The welded frame of a tilting positioner needs a floor that braces its four walls at the bottom. The side walls' inner faces are 234 mm apart and the end walls' 494 mm. The table's drive hangs in a box of 180 × 160 mm. Two of its upright corners have a radius of 4 mm; the two at its back, a flat sheet 180 mm wide, are square. It is fitted from below, with the frame raised, and comes out the same way for service; its middle lies 15 mm from the frame's middle, toward the tilt drive. The frame carries a table load of 200 kg, which may hang to one side. Production is 300 frames a year.

The floor keeps the frame's rectangle from racking when the load hangs to one side, so it should fill the space between the walls and be welded along both side walls. I cut it on the laser from 8 mm S235 to 494 × 234 mm. It needs no machining, because the frame's precise seats are bored elsewhere after welding.

The drive box has to pass, which rules out a closed plate. A separate hatch would add screws and wouldn't stiffen anything. The opening is 188 × 168 mm, offset by the same 15 mm, with corners of 8 mm, so the gap round the box is 4 mm, and 2.3 mm at its two square corners. A band 33 mm wide remains along each side wall, and at least 138 mm at the ends.

The model, in CadQuery:

```python
"""Frame floor."""

import cadquery as cq

TABLE_X = -15
FRAME_HALF = 267
FRAME_DEPTH = 125
SIDE_T = 8
END_T = 20
END_R = FRAME_DEPTH - SIDE_T
DRIVE_BOX = (180, 160)

# the turn drive and its box go in from below
drive_opening = (
    cq.Workplane("XY")
    .center(TABLE_X, 0)
    .rect(DRIVE_BOX[0] + 8, DRIVE_BOX[1] + 8)
    .extrude(SIDE_T)
    .edges("|Z")
    .fillet(8)
)

result = (
    cq.Workplane("XY")
    .rect(2 * (FRAME_HALF - END_T), 2 * END_R)
    .extrude(SIDE_T)
    .cut(drive_opening)
)
```
